Belt arm of a sander: carries the idler, platen and table, shields the belt, swings back 90° about the motor and locks.

Origin: motor's middle; x right, y back, z up (mm).

- Motor neck: ø87.9, x −143 to −200; groove 7 wide at x −191, where ø6 travels 90°.
- Belt: 152.4 wide, centred at x −284, on ø140 at the axis and ø84 at (y −7, z 433). Front run stays open.
- Tension head: ø50 crank at (6.5, 429); its spring plate meets x −164, M8 at (6.5 ± 13, 311) and (6.5, 323); its two tracking screws press on x −184 at (6.5 ± 28, 475).
- Table: tilts about (−64.5, 156) against x −170; guide 7.7 wide, 4.8 high, radius 21; M10 stud at (−26, 108). A flip stop on the front squares it: M6 at (x −187, z 72), ø4 pin at (x −179, z 80). Its scale takes two M2.5 at radius 85.
- Platen: M8 at (−32, 274), face x −205.5, 6 mm adjustment.
- Sheet guard on the left; 3 in dust spout below.
- Loads: 240 N belt pull; 150 N, 178 from the tilt axis.
- 1,000 yearly.

Every load reaches the motor neck through one side wall, because the belt must slide off to the left. That wall needs stiffness, so the housing is grey iron, sand cast over one core.

The wall is 14 mm thick, with a pocket that leaves 6 mm. The spring plate's pad and part of the table's boss stand over the pocket and bring the iron there to 26 and 20 mm. Hoods with 6 mm walls wrap the wheels and the back run and end at x −376, where the guard closes them.

At the neck a collar 54 mm long is bored 88 mm and slit by 2 mm; an M8 screw through its lugs clamps it. An M6 screw through the front reaches the neck's groove and ends the swing.

The table's boss has a guide groove 8 mm wide and 5.2 mm deep, so the guide never bottoms and the clamp faces meet. The platen's hole is a slot, 6 mm longer than its width. Only fitting faces, groove, slit and bores are machined, and a jig places the holes. An open shape like this can twist, so its vibration needs measuring.

The part in FreeCAD (millimetres):

```python
"""Belt housing."""

import FreeCAD as App
import Part
from FreeCAD import Vector
from math import acos, asin, atan2, cos, degrees, hypot, radians, sin, tan

LEFT = (-1, 0, 0)
BACK = (0, 1, 0)
DOWN = (0, 0, -1)
PITCH = {2.5: 0.45, 6: 1, 8: 1.25}
YZ = App.Placement(Vector(), App.Rotation(Vector(1, 1, 1), 120))  # x along Y, y along Z, z along X


def polar(r, angle):
    return r * cos(radians(angle)), r * sin(radians(angle))


def pos(x, y, z):
    return App.Placement(Vector(x, y, z), App.Rotation())


def rot_x(angle):
    return App.Placement(Vector(), App.Rotation(Vector(1, 0, 0), angle))


def rot_y(angle):
    return App.Placement(Vector(), App.Rotation(Vector(0, 1, 0), angle))


def moved(frame, *points):
    return [frame.multVec(Vector(*p)) for p in points]


def square(frame):
    """The frame's plane across X."""
    return frame * YZ


def heading(frame, way):
    return frame.Rotation.multVec(Vector(*way))


DRAFT = 1.5
NECK_R = 44
STOP_X = 191
STOP_SEAT_Y = -65
BELT_T = 1
DRIVE_R = 70
IDLER_R = 42
PIVOT_Y = 6.5
PIVOT_Z = 429
THROW = 14
CRANK_ANGLE = 165
PIN_Y, PIN_Z = polar(THROW, CRANK_ANGLE)
IDLER_AT = (PIVOT_Y + PIN_Y, PIVOT_Z + PIN_Z)
LEAN = degrees(asin((DRIVE_R - IDLER_R) / hypot(*IDLER_AT)) + atan2(*IDLER_AT))
RUN = rot_x(-LEAN)  # square to the belt's front run
TRUNNION = RUN * pos(0, -DRIVE_R - BELT_T - 1, 153)  # the table's edge, 1 off the belt
WEB_X, HOOD_X, HOOD_R, HOOD_WALL, FRONT_Y = (-198, -184), -376, (93, 68), 6, -68
GUARD_R = (89.1, 64.1)
GUARD_LIP_X = (-373, -366)
GUARD_SCREW_X = -371
GUARD_SCREWS = [(0, 235), (0, -10), (1, 108), (1, 20)]  # lower or upper hood, and angle
COLLAR_R, COLLAR_X, LUG, LUG_R, LUG_H, SLIT = 54, -144, rot_x(26), 84, 16, 2
BOSS_R, BOSS_X, PAD_X, PLATEN_BOSS_X = 94, -170, -164, -181
PLATEN_SCREW = (-45, 272)
PLATEN_PLAY = 6
PLATEN_SEAT_X, PLATEN_FOOT = -205.5, 35
PORT_D = 76.2
SPOUT_X = -270
SPOUT_ANGLE = 15
SPOUT_EAR = 47
SPOUT = rot_x(180 + SPOUT_ANGLE) * pos(SPOUT_X, 0, HOOD_R[0] - (WEB_X[0] - SPOUT_X) * tan(radians(1))) * rot_y(-1)
FLEX_W = 46
FLEX_Z = (-127, -48)
FLEX_GAP = (-96, -77)
FLEX_LOW = [(-13, -118), (13, -118), (0, -106)]
BELT_TILT = (-30, 45)
SLOT_R = 62
STUD_ANGLE = -49
GUIDE_R, GUIDE_W, GUIDE_H = 21, 8, 5.2  # the greased groove in the housing's boss, open at both ends
FLIP = RUN * pos(-187, FRONT_Y + 11 * tan(radians(2)), 69) * rot_x(90) * rot_y(2)  # flip stop for the square belt table
FLIP_W = 12
POINTER_ANGLE = 30
BELT_SCALE = (85, *[POINTER_ANGLE + a for a in BELT_TILT], 4)


def chain(*arcs):
    """A closed profile through arcs of three points each, with lines from one to the next."""
    edges = []
    for arc, following in zip(arcs, arcs[1:] + arcs[:1]):
        edges.append(Part.Arc(*arc).toShape())
        edges.append(Part.makeLine(arc[2], following[0]))
    return Part.Wire(edges)


def rounding(before, corner, after, radius):
    """Three points of the arc that rounds a corner."""
    a = (before - corner).normalize()
    b = (after - corner).normalize()
    half = a.getAngle(b) / 2
    reach = radius / tan(half)
    middle = (a + b).normalize() * (radius / sin(half) - radius)
    return corner + a * reach, corner + middle, corner + b * reach


def outline(corners, radius=0):
    """A profile through corners (u, v), rounded to the radius."""
    corners = [Vector(u, v, 0) for u, v in corners]
    if not radius:
        return Part.makePolygon([*corners, corners[0]])
    neighbours = zip(corners[-1:] + corners[:-1], corners, corners[1:] + corners[:1])
    return chain(*[rounding(*three, radius) for three in neighbours])


def panel(u0, u1, v0, v1, radius=0):
    return outline([(u0, v0), (u1, v0), (u1, v1), (u0, v1)], radius)


def slot(place, length, d):
    """A straight slot along the first axis, of a length over its round ends."""
    (x, y), r, reach = place, d / 2, (length - d) / 2
    return chain(
        (Vector(x + reach, y - r, 0), Vector(x + reach + r, y, 0), Vector(x + reach, y + r, 0)),
        (Vector(x - reach, y + r, 0), Vector(x - reach - r, y, 0), Vector(x - reach, y - r, 0)),
    )


def arc_slot(r, angle, w):
    """A slot along an arc, reaching the angle to both sides of the first axis."""
    x0, y0 = polar(r - w / 2, angle)
    x1, y1 = polar(r + w / 2, angle)
    (x, y), (dx, dy) = polar(r, angle), polar(w / 2, angle + 90)
    arcs = [
        ((x1, -y1), (r + w / 2, 0), (x1, y1)),
        ((x1, y1), (x + dx, y + dy), (x0, y0)),
        ((x0, y0), (r - w / 2, 0), (x0, -y0)),
        ((x0, -y0), (x + dx, -y - dy), (x1, -y1)),
    ]
    return Part.Wire([Part.Arc(*[Vector(u, v, 0) for u, v in arc]).toShape() for arc in arcs])


def loop(r0, r1):
    """The outline of a belt round a circle at the origin and one at the pivot's height."""
    wrap = degrees(acos((r0 - r1) / PIVOT_Z))
    x0, y0 = polar(r0, 90 - wrap)
    x1, y1 = polar(r1, 90 - wrap)
    return chain(
        (Vector(x1, PIVOT_Z + y1, 0), Vector(0, PIVOT_Z + r1, 0), Vector(-x1, PIVOT_Z + y1, 0)),
        (Vector(-x0, y0, 0), Vector(0, -r0, 0), Vector(x0, y0, 0)),
    )


def drafted(profile, rise, draft, radius=0):
    """A solid that narrows from a counterclockwise profile of lines and tangent arcs to an end rounded to the radius."""
    up = Vector(0, 0, 1)
    inset = rise.Length * tan(radians(draft))
    sides, rim = [], []
    for edge in profile.Edges:
        first, last = edge.ParameterRange
        sections = []
        for t in (first, (first + last) / 2, last):
            foot = edge.valueAt(t)
            inward = up.cross(edge.tangentAt(t))
            corner = foot + rise + inward * inset
            sections.append([foot, *(rounding(foot, corner, corner + inward, radius) if radius else [corner])])
        start = sections[0]
        top = [section[-1] for section in sections]
        slopes = [Part.makeLine(start[0], start[1])]
        if radius:
            slopes.append(Part.Arc(*start[1:]).toShape())
        if isinstance(edge.Curve, Part.Circle):
            sides += [s.revolve(edge.Curve.Center, up, degrees(last - first)) for s in slopes]
            rim.append(Part.Arc(*top).toShape())
        else:
            sides += [s.extrude(top[2] - top[0]) for s in slopes]
            rim.append(Part.makeLine(top[0], top[2]))
    shell = Part.makeShell([Part.Face(profile), *sides, Part.Face(Part.Wire(rim))])
    solid = Part.makeSolid(shell)
    if solid.Volume < 0:
        solid.reverse()
    return solid


def pad(profile, plane, start, end, draft=0, radius=0):
    """Extrudes a profile, drawn on the plane, from one level to another, where the edges of a drafted one take the radius."""
    rise = Vector(0, 0, end - start)
    solid = drafted(profile, rise, draft, radius) if draft else Part.Face(profile).extrude(rise)
    solid.Placement = plane * pos(0, 0, start)
    return solid


def boss(r, place, plane, start, end, draft=DRAFT):
    h = abs(end - start)
    top, back = Vector(*place, end), Vector(0, 0, start - end)
    if draft:
        solid = Part.makeCone(r - h * tan(radians(draft)), r, h, top, back)
    else:
        solid = Part.makeCylinder(r, h, top, back)
    solid.Placement = plane * solid.Placement
    return solid


def drill(kind, d, depth, way, places):
    """The tools for holes of a kind: drill, spotface, tap or tap through."""
    r, end, side = d / 2, depth, [(0, -2), (d / 2, -2), (d / 2, depth)]
    if kind == "tap":
        r, end = r - PITCH[d] / 2, depth + 2 * PITCH[d]
        side += [(r, depth), (r, end)]
    side.append((0, end + (0 if kind == "spotface" else 0.6 * r)))
    profile = Part.makePolygon([Vector(x, 0, z) for x, z in [*side, side[0]]])
    tools = []
    for p in places:
        tool = Part.Face(profile).revolve(Vector(), Vector(0, 0, 1), 360)
        tool.Placement = App.Placement(Vector(*p), App.Rotation(Vector(0, 0, 1), Vector(*way)))
        tools.append(tool)
    return Part.makeCompound(tools)


def on_boss(r, angles):
    return moved(TRUNNION, *[(BOSS_X, *polar(r, a)) for a in angles])


def scale_ends(r, start, end, margin):
    return r, (start - margin, end + margin)


HOUSING = dict(
    flex=("tap", 8, 20, LEFT, [(PAD_X, PIVOT_Y + y, PIVOT_Z + z) for y, z in FLEX_LOW]),
    stud=("tap through", 10, 29, LEFT, on_boss(SLOT_R, [STUD_ANGLE])),
    scale=("tap", 2.5, 5.5, LEFT, on_boss(*scale_ends(*BELT_SCALE))),
    seat=("spotface", 14, 8, heading(LUG, DOWN), moved(LUG, (-166, -68, LUG_H))),
    pinch=("drill", 9, LUG_H - 8.5, heading(LUG, DOWN), moved(LUG, (-166, -68, LUG_H - 8))),
    thread=("tap through", 8, LUG_H, heading(LUG, DOWN), moved(LUG, (-166, -68, -SLIT / 2))),
    stop=("tap through", 6, 22, heading(RUN, BACK), moved(RUN, (-STOP_X, STOP_SEAT_Y, 0))),
    rest=("drill", 4, 10, heading(FLIP, DOWN), moved(FLIP, (FLIP_W / 2 + 2, FLIP_W / 2 + 2, 0))),
    flip=("tap", 6, 15, heading(FLIP, DOWN), moved(FLIP, (0, 0, 0))),
    spout=("tap through", 5, 8, heading(SPOUT, DOWN), moved(SPOUT, (-SPOUT_EAR, 0, 0), (SPOUT_EAR, 0, 0))),
)

room = (
    pad(loop(*[r - HOOD_WALL for r in HOOD_R]), YZ, WEB_X[0], HOOD_X, 1)
    .fuse(pad(outline([(-14, 62), (78, 62), (58, 385), (-4, 385)], 10), YZ, WEB_X[0], WEB_X[0] + 8, 10, radius=3))
    .fuse(boss(PORT_D / 2 + 1, (0, 0), SPOUT, 1, -20, 0))
    .cut(pad(panel(-62, -27, PLATEN_SCREW[1] - PLATEN_FOOT, PLATEN_SCREW[1] + PLATEN_FOOT, 6), square(RUN), WEB_X[0], PLATEN_SEAT_X, 5))
)

# the relief beside the boss widens towards the boss's face
relief = outline([(-90, 248), (-62, 248), (-62, 385), (-90, 440)])
relief_h = BOSS_X - WEB_X[0]
relief_end = relief.makeOffset2D(relief_h * tan(radians(2)), 2).Wires[0].translated(Vector(0, 0, relief_h))
relief = Part.makeLoft([relief, relief_end], True, True)
relief.Placement = square(RUN) * pos(0, 0, WEB_X[0])

housing = (
    pad(loop(*HOOD_R), YZ, *WEB_X, 3, radius=6)
    .fuse(pad(loop(*HOOD_R), YZ, WEB_X[0], HOOD_X, 1))
    .fuse(boss(BOSS_R, (0, 0), square(TRUNNION), WEB_X[0], BOSS_X, 3))
    .cut(pad(outline([(HOOD_X, FRONT_Y + 3.2), (WEB_X[0], FRONT_Y), (BOSS_X, FRONT_Y + (BOSS_X - WEB_X[0]) * tan(radians(2))), (BOSS_X, -200), (HOOD_X, -200)]), RUN, -100, 520))
    .cut(relief)
    .fuse(pad(panel(-57, -45, 0, 70, 3), YZ, WEB_X[1] - 2, BOSS_X - 2, 3))
    .fuse(boss(COLLAR_R + 1, (0, 0), square(LUG), WEB_X[0], COLLAR_X))
    .fuse(pad(panel(-LUG_R, 0, -LUG_H - 0.5, LUG_H + 0.5, 5), square(LUG), WEB_X[0], COLLAR_X, 1))
    .fuse(pad(panel(PIVOT_Y - FLEX_W / 2 - 1, PIVOT_Y + FLEX_W / 2 + 1, PIVOT_Z + FLEX_Z[0] - 1, PIVOT_Z + FLEX_GAP[0], 4), YZ, WEB_X[1], PAD_X, 3))
    .fuse(pad(panel(-61, -27, PLATEN_SCREW[1] - 15, PLATEN_SCREW[1] + 15, 14), square(RUN), WEB_X[1], PLATEN_BOSS_X, 10))
    .cut(boss(31 + (WEB_X[1] - WEB_X[0]) * tan(radians(3)), (PIVOT_Y, PIVOT_Z), YZ, WEB_X[1], WEB_X[0], 3))
)

housing = (
    housing.cut(room)
    .cut(boss(NECK_R, (0, 0), square(LUG), WEB_X[0], COLLAR_X, 0))
    .cut(pad(panel(-100, 0, -SLIT / 2, SLIT / 2), square(LUG), WEB_X[0], COLLAR_X))
    .cut(pad(loop(*HOOD_R), YZ, HOOD_X, GUARD_LIP_X[1] + 1).cut(pad(loop(*GUARD_R), YZ, HOOD_X, GUARD_LIP_X[1] + 1)))
    .cut(pad(panel(FRONT_Y - 1, STOP_SEAT_Y, -7.94, 7.94), square(RUN), *WEB_X))
    .cut(pad(arc_slot(GUIDE_R, 100, GUIDE_W), square(TRUNNION), BOSS_X - GUIDE_H, BOSS_X))
    .cut(pad(slot(PLATEN_SCREW, PLATEN_PLAY + 9, 9), square(RUN), PLATEN_BOSS_X, PLATEN_SEAT_X))
)

for holes in HOUSING.values():
    housing = housing.cut(drill(*holes))
for k, a in GUARD_SCREWS:
    y, z = polar(GUARD_R[k], a)
    housing = housing.cut(drill("tap through", 5, 6, (0, *polar(-1, a)), [(GUARD_SCREW_X, y, z + k * PIVOT_Z)]))

result = housing.removeSplitter()
Part.show(result)
```
